The drive of a prosthetic hand moves this crank, and a latch couples the thumb to it. Datum: pivot axis and middle plane. Angles run from the elbow toward the back of the hand, y toward the thumb side.

- Pivot shaft 4 mm, fixed to the crank; walls at y ±7.5; swing 70 degrees.
- Pulling link, 2 mm thick, at y 4.7 to 6.7. Its pin, at radius 12 and 80.6 degrees, needs a 4 mm hole 7.3 mm deep from y 4.5.
- Latch, 2 mm thick, at y −0.3 to 1.7, hooks a 3 mm pin at radius 17, 226 degrees. The pin's collar fills y 2.0 to 2.5.
- The thumb lever fills y −7.3 to −0.5. Released, it must stop after 68 degrees; its heel, radius 10.5, ends at 352 degrees.
- The palm's opening ends 11 mm from the pivot, and must stay filled throughout the swing.
- Link force 1,090 N at worst. Ten a year.

At worst the link puts 1,090 N × 12 mm = about 13 N m into the crank, and 13/0.017 = some 770 N into the latch's pin. I mill it from 7075 aluminium plate, in steps from both sides, and ream pivot, crank and tail in one set-up so their distances hold.

Each layer avoids a neighbour. Beside the latch there is only the arm and a heel of 9 mm radius. The middle layer joins arm, tail and full heel. Beside the link the arm is missing, and the heel ends earlier, at 348 degrees. The tail is 4.8 mm thick, to hold the pressed pin.

The arm alone is too thin for the 7.3 mm hole, so a round boss of 8 mm continues it into the lever's side. The lever's heel meets that boss when the thumb is released, which makes it the stop.

The full heel's radius of 10.5 mm leaves 0.5 mm to the palm's edge. Beside the latch, 9 mm leaves 2 mm: a slot 2.8 mm wide stays open there, which misses the need. The crank can't fill it, as the pressed hook comes to 9.8 mm from the pivot; so the palm's edge must get a soft lip, 2.4 mm wide and 1.5 mm long, that reaches into the slot and leaves 0.5 mm. Beside the link, the heel's end is set by the shut hand, where every angle of the crank is 12 degrees less. A heel that stopped at 336 degrees would end at 324 there, while the palm's wall lies at 338 to 345, and a gap of some 3.5 mm would open. Run on to 348 degrees, it ends at 336, level with the wall's outer face, and leaves 1.4 mm there, as the full heel does.

With the hand wide open, this heel still clears the link by 0.3 mm as the drive meets its end buffer. Run into at full speed, though, the buffer gives 0.9 mm; the crank turns on by 6 degrees, and the heel would run 0.7 mm into the link, whose waist is 5 mm wide. So I ask the link's designer for a waist of 3 mm, and the crank goes in only with that link. It leaves 0.3 mm even then, and at worst carries 1,090/(3 × 2) = some 180 N/mm², about half the yield of its C45 steel.

A threaded hole at y 3.5 takes the set screw for the shaft.

The model, in FreeCAD, without the palm's lip:

```python
"""Thumb crank. The latch hooks the pin in its tail. With the latch pressed the thumb swings open, whatever the drive does; pushed back, it snaps in again."""

import math
import FreeCAD as App
import Part
from FreeCAD import Vector

KNUCKLE_X, KNUCKLE_Z = -86, 10
THUMB_X, THUMB_Z = -72, -17
PIVOT = 4
LEAD_IN = 0.3
CRANK, CRANK_R, CRANK_WIDTH = 12, 4, 9
CRANK_LEAN = 12  # both cranks stand at 65 to 68 degrees to their links in a pinch
FINGER_LINK = 42
THUMB_LINK = 28.5
LINK_GAP = 0.2
CRANK_PIN_SHANK = 4
CRANK_PIN_DEPTH = 7.3
CRANK_BACK = CRANK_PIN_DEPTH - CRANK_WIDTH / 2
SCREW_Z = -4
THUMB_HUB_R, THUMB_BOSS, THUMB_BLADE, THUMB_SET_Y, THUMB_SET_ANGLE = 5.5, 9, (-5.5, -0.5), 3.5, 150
HEEL_R, HEEL_START, HEEL_END, HEEL_BLEND = 10.5, 240, 352, 2.1  # round heels on lever and crank, to fill the palm's window; they leave a gap beside the latch
HEEL_BY_HOOK, HEEL_BY_LINK = 9, 348  # where they pass it, the crank's heel is smaller and shorter; the link needs a waist of 3 to clear it
RELEASE_CIRCLE = 17
RELEASE_ANGLE = 226
RELEASE_STEM = 3
TAIL_R = 3.7
LATCH_THICK = 2


def polar(radius, degrees):
    return radius * math.cos(math.radians(degrees)), radius * math.sin(math.radians(degrees))


def outward(degrees, radius=1):
    """The same in x and z."""
    x, z = polar(radius, degrees)
    return Vector(x, 0, z)


def slider_station(opening):
    """Where the slider's trunnions stand when the fingers are opened by so many degrees."""
    x, z = polar(CRANK, CRANK_LEAN - opening - 90)
    return KNUCKLE_X + x + math.sqrt(FINGER_LINK**2 - (KNUCKLE_Z + z - SCREW_Z) ** 2)


def thumb_crank_angle(opening):
    x, z = slider_station(opening) - THUMB_X, SCREW_Z - THUMB_Z
    span = math.hypot(x, z)
    return math.degrees(math.atan2(z, x) + math.acos((CRANK**2 + span**2 - THUMB_LINK**2) / (2 * CRANK * span)))


THUMB_CRANK = polar(CRANK, thumb_crank_angle(0))
CHEEK_GAP = 15


def across(outline, y0, y1):
    """Extrudes an outline in x and z from y0 to y1."""
    return outline.translated(Vector(0, y0, 0)).extrude(Vector(0, y1 - y0, 0))


def rod(d, at, y0, y1):
    """A cylinder round a point in x and z, from y0 to y1."""
    return Part.makeCylinder(d / 2, y1 - y0, Vector(at[0], y0, at[1]), Vector(0, 1, 0))


def belt(*wheels):
    """The outline that runs anticlockwise round circles (x, z, radius); a negative radius is a hollow, and 0 a corner."""
    pairs = list(zip(wheels, wheels[1:] + wheels[:1]))
    normals = [math.degrees(math.atan2(b[1] - a[1], b[0] - a[0]) - math.acos((a[2] - b[2]) / math.dist(a[:2], b[:2]))) for a, b in pairs]
    on = lambda wheel, angle: Vector(wheel[0], 0, wheel[1]) + outward(angle, wheel[2])
    edges = []
    for (a, b), before, after in zip(pairs, normals[-1:] + normals, normals):
        if a[2]:
            turn = (after - before) % 360 - 360 * (a[2] < 0)
            edges.append(Part.Arc(on(a, before), on(a, before + turn / 2), on(a, after)).toShape())
        edges.append(Part.LineSegment(on(a, after), on(b, after)).toShape())
    return Part.Face(Part.Wire(edges))


def sector(radius, start, end):
    first, middle, last = [outward(angle, radius) for angle in (start, (start + end) / 2, end)]
    return Part.Face(Part.Wire([
        Part.Arc(first, middle, last).toShape(),
        Part.LineSegment(last, Vector(0, 0, 0)).toShape(),
        Part.LineSegment(Vector(0, 0, 0), first).toShape(),
    ]))


def blended(radius, outlines, y0, y1):
    """Outlines as one solid from y0 to y1, with its hollow corners rounded."""
    solids = [across(outline, y0, y1) for outline in outlines]
    whole = solids[0].multiFuse(solids[1:]).removeSplitter().Solids[0]
    inside = lambda corner: sum(whole.isInside(corner + outward(angle, 0.05), 1e-6, True) for angle in range(3, 360, 10))
    upright = [e for e in whole.Edges if e.BoundBox.YLength > (y1 - y0) / 2]
    return whole.makeFillet(radius, [e for e in upright if inside(e.CenterOfMass) > 19])


THUMB_REACH = CHEEK_GAP / 2 - LINK_GAP
CRANK_FACE, RELEASE_AT = THUMB_BLADE[1] + LINK_GAP, polar(RELEASE_CIRCLE, RELEASE_ANGLE)
LATCH_FACE = CRANK_FACE + LATCH_THICK
TAIL_FACE = LATCH_FACE + 0.8


def thumb_heel(end=HEEL_END, radius=HEEL_R, hub=THUMB_HUB_R):
    return [sector(radius, HEEL_START, end), belt((0, 0, hub), (*polar(radius, end), 0))]


def crank_sides():
    """The outlines of the thumb's crank seen along its shaft: beside the latch, in its middle, and beside the link."""
    arm, tail = belt((*THUMB_CRANK, CRANK_R), (0, 0, THUMB_HUB_R)), belt((0, 0, THUMB_BOSS / 2), (*RELEASE_AT, TAIL_R))
    return [
        [arm, *thumb_heel(radius=HEEL_BY_HOOK)],
        [arm, *thumb_heel(), tail],
        [*thumb_heel(HEEL_BY_LINK, hub=THUMB_BOSS / 2), tail],
    ]


levels = CRANK_FACE, TAIL_FACE, CRANK_WIDTH / 2, THUMB_REACH
crank = rod(2 * CRANK_R, THUMB_CRANK, -CRANK_BACK, CRANK_FACE)
for side, y0, y1 in zip(crank_sides(), levels, levels[1:]):
    crank = crank.fuse(blended(HEEL_BLEND, side, y0, y1))
crank = crank.removeSplitter()

crank = crank.cut(rod(CRANK_PIN_SHANK, THUMB_CRANK, -CRANK_BACK, THUMB_REACH))
crank = crank.cut(rod(RELEASE_STEM, RELEASE_AT, -CRANK_BACK, THUMB_REACH))
crank = crank.cut(rod(PIVOT, (0, 0), CRANK_FACE, THUMB_REACH))
for y, way in ((CRANK_FACE, 1), (THUMB_REACH, -1)):
    crank = crank.cut(Part.makeCone(PIVOT / 2 + LEAD_IN, PIVOT / 2, LEAD_IN, Vector(0, y, 0), Vector(0, way, 0)))
crank = crank.cut(Part.makeCylinder(3 / 2, THUMB_HUB_R + 2, Vector(0, THUMB_SET_Y, 0), outward(THUMB_SET_ANGLE)))

result = crank
Part.show(result)
```
